A hinged guard door on a stainless food machine needs something to close against at its latch side. The door's edge ends 8 mm from the face of the post, and its rim is a 3 mm thick flange that reaches 18 mm back from the door's outer face. The stop belongs on the post, behind that flange, and must hold when someone pushes the shut door with 300 N at this edge. The area is hosed down daily. Each machine has three doors, which makes 600 stops a year.

A plain tab does this job: 304 sheet, 3 mm thick, cut on the laser and welded to the post by its 30 mm edge. It has no hole or fold to hold dirt.

It reaches 26 mm from the post. The flange lands between 8 and 11 mm out, so 15 mm is left over and the door still meets the stop if its gap varies in fitting.

The far side of the flange sets the lever. A push of 300 N at 11 mm gives 3.3 N m at the weld, and the 30 x 3 mm root has a section modulus of 45 mm³, so the stress is 73 MPa. Annealed 304 yields at about 205 MPa. The two free corners are rounded to 5 mm, because hands pass here when the door is open.

The part in CadQuery (millimetres):

```python
"""Door stop."""

import cadquery as cq

SHEET = 3
DOOR_STOP = (26, 30)


def make_door_stop():
    return (
        cq.Workplane("XY")
        .box(*DOOR_STOP, SHEET, centered=(False, True, False))
        .edges("|Z and >X")
        .fillet(5)
    )


result = make_door_stop()
```
